- Closes the service opening over the roller's belt drive on a sweeper's left flank. It is taken off by hand, without tools.
- Datum: the drive wheel's axle line for distances forward (a); the floor for heights (z).
- Opening: from a 217 at z 130, or 190 at z 322, back to a 52 to 56. A separate flap closes it above z 263. It is open at the bottom: the panel ends at z 156 in front of it, and at the wheel arch behind it.
- Outer skin of the neighbouring panel: about 264 to 288 mm from the centre line, curved.
- Steel side plate: outer face at 229 mm. It has a gap from a 84 to 164.
- The belt guard moves in that gap. It reaches 43 mm out of the plate up to z 176, and 22 mm above z 197.
- Wheel: 172 mm tyre, axle at z 86.
- Splashes, knocks from feet; 2,000 a year.

The steel plate behind the opening makes magnets the simplest catch: no hinge, no latch, nothing to break off. The door is a 3 mm PC-ABS moulding that continues the panel's curve, pulled sideways.

Three bosses, 15.5 mm across, reach from the skin toward the plate, each with a 10 × 3 mm magnet glued in its end. They stand at a 182, 180 and 67, on both sides of the gap, since there is no steel in between and the belt guard needs the room. Three points also sit without rocking. The bosses end 1 mm short of the plate, so only the magnets touch, and a gate mark on a boss can't hold the door off.

The edges leave a 1.5 mm seam to panel and flap. Door and panel are both drafted by 0.6° there, so the seam narrows to 1 mm beside the wheel arch, where the skin stands out furthest. That is still enough for moulding scatter, about 0.3 mm (0.2%) over the door's 160 mm. At the rear the door is cut to an arch of about 96 mm radius round the axle, 10 mm clear of the tyre.

CAD program (FreeCAD, mm):

```python
"""Left door, where it sits on the sweeper: x points left from the centre line, y to the rear, z up from the floor. The axle is at y = 150, so a = 150 - y."""

import math
import FreeCAD as App
import Part
from FreeCAD import Vector


def tan(degrees):
    return math.tan(math.radians(degrees))


def rect(u0, u1, v0, v1):
    return [(u0, v0), (u1, v0), (u1, v1), (u0, v1)]


WALL, PIN_DRAFT = 3, 0.6  # moulded covers
SEAM = 1.5  # gap between two covers
FLANK_LINES = [
    [(285, -260, 85), (285, -226, 85), (278, -140, 85), (271, -60, 85), (281, 30, 85), (291, 95, 85), (292, 135, 85), (292, 192, 85), (292, 287, 85), (291, 350, 85), (279, 400, 85), (243, 436, 85), (192, 450, 85)],
    [(288, -260, 174), (288, -226, 181), (280, -140, 195), (272, -60, 208), (280, 30, 185), (290, 95, 174), (292, 135, 218), (292, 192, 251), (292, 287, 282), (291, 350, 301), (279, 400, 316), (243, 436, 326), (192, 450, 330)],
    [(264, -260, 194), (265, -226, 201), (265, -140, 219), (265, -60, 237), (264, 30, 256), (263, 100, 270), (263, 140, 283), (262, 195, 302), (262, 270, 331), (260, 320, 350), (252, 354, 363), (228, 380, 369), (190, 390, 371)],
    [(252, -260, 322), (257, -226, 322), (261.5, -140, 322), (264, -60, 325), (263, 30, 335), (262, 100, 345), (262, 140, 352), (261, 195, 362), (260.5, 268, 380), (258, 316, 390), (249, 349, 395), (226, 374, 398), (190, 384, 399)],
    [(238, -260, 440), (244, -226, 440), (256.5, -140, 440), (261, -60, 440), (260, 30, 440), (260, 100, 440), (260, 140, 440), (259.5, 195, 440), (259, 266, 440), (256, 313, 440), (247, 345, 440), (224, 369, 440), (190, 379, 440)]]
FLANK_BLENDS = (5, 10, 20)
AXLE_Y = 150
TYRE_D = 172
ARCH_R = 96
AXLE_Z = TYRE_D / 2
DOOR = [(-67, 130), (-40, 322, 12), (94, 322, 14), (98, 130)]
DOOR_FOOT = [(-80, 156), (-2, 160, 70), (48, 141, 50), (110, 141), (110, 100), (-80, 100)]
FLAP_Z = 263
DOOR_MAGNETS, MAGNET = [(-32, 182), (-30, 242), (83, 215)], (10, 3)
MAGNET_PROUD = 1  # the magnets alone meet the side plate; the gate's vestige on the end of a boss stays clear of it
SIDE_X = 226
PLATE = 3
SIDE_OUT = SIDE_X + PLATE


def corners(points, grow=0.0):
    """The corners (u, v, radius) of an outline, anticlockwise and moved outward by grow."""
    if sum(a[0] * b[1] - b[0] * a[1] for a, b in zip(points, [*points[1:], points[0]])) < 0:
        points = points[::-1]
    out = []
    for k, p in enumerate(points):
        here = Vector(p[0], p[1], 0)
        before, after = points[k - 1], points[(k + 1) % len(points)]
        a = (here - Vector(before[0], before[1], 0)).normalize()
        b = (Vector(after[0], after[1], 0) - here).normalize()
        here = here + Vector(a.y + b.y, -a.x - b.x, 0) * (grow / (1 + a.dot(b)))
        radius = max(p[2] + math.copysign(1, a.cross(b).z) * grow, 0.4) if len(p) > 2 and p[2] else 0
        out.append((here.x, here.y, radius))
    return out


def outline(points, x, grow=0.0):
    """A wire at x of straight lines through the corners (y, z) or (y, z, radius)."""
    points, bends, edges = corners(points, grow), [], []
    for k, (u, v, radius) in enumerate(points):
        here = Vector(x, u, v)
        before, after = points[k - 1], points[(k + 1) % len(points)]
        a = (Vector(x, before[0], before[1]) - here).normalize()
        b = (Vector(x, after[0], after[1]) - here).normalize()
        half = a.getAngle(b) / 2
        if radius:
            reach = radius / math.tan(half)
            middle = (a + b).normalize() * (radius / math.sin(half) - radius)
            bends.append([here + a * reach, here + middle, here + b * reach])
        else:
            bends.append([here])
    for bend, after in zip(bends, [*bends[1:], bends[0]]):
        if len(bend) > 1:
            edges.append(Part.Arc(*bend).toShape())
        if (bend[-1] - after[0]).Length > 1e-5:
            edges.append(Part.LineSegment(bend[-1], after[0]).toShape())
    return Part.Wire(edges)


def tapered(points, x, start, end, draft, grow=0.0):
    """A prism from one offset of x to another, true to the outline at x itself; it widens towards +x by the draft angle."""
    return Part.makeLoft([outline(points, x + d, grow + d * tan(draft)) for d in (start, end)], True, True)


def cone(spot, diameter, x, depth, draft=PIN_DRAFT):
    """A boss or core pin that narrows as it leaves x."""
    return Part.makeCone(diameter / 2, diameter / 2 - depth * tan(draft), depth, Vector(x, spot[0], spot[1]), Vector(1, 0, 0))


def stations(lines, step=20):
    """Sections at even steps across style lines, on curves that pass through the lines' points and never overshoot them."""
    keys = [[c for line in lines for c in line[k]] for k in range(len(lines[0]))]
    gaps = [sum(math.dist(line[k], line[k + 1]) for line in lines) / len(lines) for k in range(len(keys) - 1)]
    rates = [[(v - u) / h for u, v in zip(a, b)] for a, b, h in zip(keys, keys[1:], gaps)]
    slopes = [rates[0], *([2 * p * q / (p + q) if p * q > 0 else 0 for p, q in zip(a, b)] for a, b in zip(rates, rates[1:])), rates[-1]]
    run, out = [0], []
    for gap in gaps:
        run.append(run[-1] + gap)
    count = 2 * round(run[-1] / step / 2)
    for i in range(count + 1):
        s = run[-1] * i / count
        k = min(sum(r <= s for r in run), len(gaps)) - 1
        t, h = (s - run[k]) / gaps[k], gaps[k]
        row = [(1 + 2 * t) * (1 - t) ** 2 * a + t * (1 - t) ** 2 * h * p + t * t * (3 - 2 * t) * b + t * t * (t - 1) * h * q for a, b, p, q in zip(keys[k], keys[k + 1], slopes[k], slopes[k + 1])]
        out.append([Vector(*row[j:j + 3]) for j in range(0, len(row), 3)])
    return out


def sunk(rows, depth):
    """The same sections, moved into the body square to its surface."""
    out = []
    for i, row in enumerate(rows):
        out.append([])
        for j, point in enumerate(row):
            along = rows[min(i + 1, len(rows) - 1)][j] - rows[max(i - 1, 0)][j]
            a, b = [(row[k + 1] - row[k]).cross(along).normalize() for k in (max(j - 1, 0), min(j, len(row) - 2))]
            out[-1].append(point + (a + b) * (depth / (1 + a.dot(b))))
    return out


def sculpted(rows, blends, back):
    """The body behind a surface that is lofted through the sections; each crease is rounded over its blend."""
    wires = []
    for row in rows:
        poles = [row[0], row[0] + (row[1] - row[0]) * 0.3]
        for before, point, after, blend in zip(row, row[1:], row[2:], blends):
            reach = [(other - point) * (1 / math.hypot((other - point).Length / blend, 2.2)) for other in (before, after)]
            poles += [point + reach[0], point, point + reach[1]]
        poles += [row[-1] + (row[-2] - row[-1]) * 0.3, row[-1]]
        curve = Part.BSplineCurve()
        curve.buildFromPolesMultsKnots(poles, [4] + [1] * (len(poles) - 4) + [4], list(range(len(poles) - 2)), False, 3)
        wires.append(Part.Wire([curve.toShape()]))
    return Part.makeLoft(wires, False, False, False, 8).Faces[0].extrude(back)


def flank_body(depth=0):
    return sculpted(sunk(stations(FLANK_LINES), depth), FLANK_BLENDS, Vector(-200, 0, 0))


def cored(room, spot, diameter, x):
    """A core pin that reaches from x to the level of the wall round the room."""
    line = Part.makeLine(Vector(x, spot[0], spot[1]), Vector(x + 100, spot[0], spot[1]))
    reach = max(v.X for v in line.common(room).Vertexes) - x
    return cone(spot, diameter, x, reach + 0.4)


def wheel_arch(grow=0.0):
    return Part.makeCone(ARCH_R + grow + 1, ARCH_R + grow - 0.3, 100, Vector(210, AXLE_Y, AXLE_Z), Vector(1, 0, 0))


def door_mould(low, high):
    """The part of the side opening between two heights, with a boss for each magnet."""
    room = flank_body(WALL)
    flesh = tapered(DOOR, 265, 45, -30, PIN_DRAFT, -SEAM / 2)
    flesh = flesh.common(tapered(rect(-100, 120, low + SEAM / 2, high - SEAM / 2), 265, 45, -30, PIN_DRAFT))
    for tool in (tapered(DOOR_FOOT, 275, 40, -45, -PIN_DRAFT), wheel_arch(), room):
        flesh = flesh.cut(tool)
    flesh = flesh.fuse([cone(spot, MAGNET[0] + 5.5, SIDE_OUT + MAGNET_PROUD, 60, -PIN_DRAFT) for spot in DOOR_MAGNETS]).removeSplitter()
    flesh = flesh.cut([cored(room, spot, MAGNET[0] - 0.6, SIDE_OUT) for spot in DOOR_MAGNETS])
    flesh = flesh.cut([cone(spot, MAGNET[0] + 0.2, SIDE_OUT, MAGNET[1], 1) for spot in DOOR_MAGNETS])
    return flank_body(), flesh


skin, flesh = door_mould(100, FLAP_Z)
result = skin.common(flesh).removeSplitter()
Part.show(result)
```
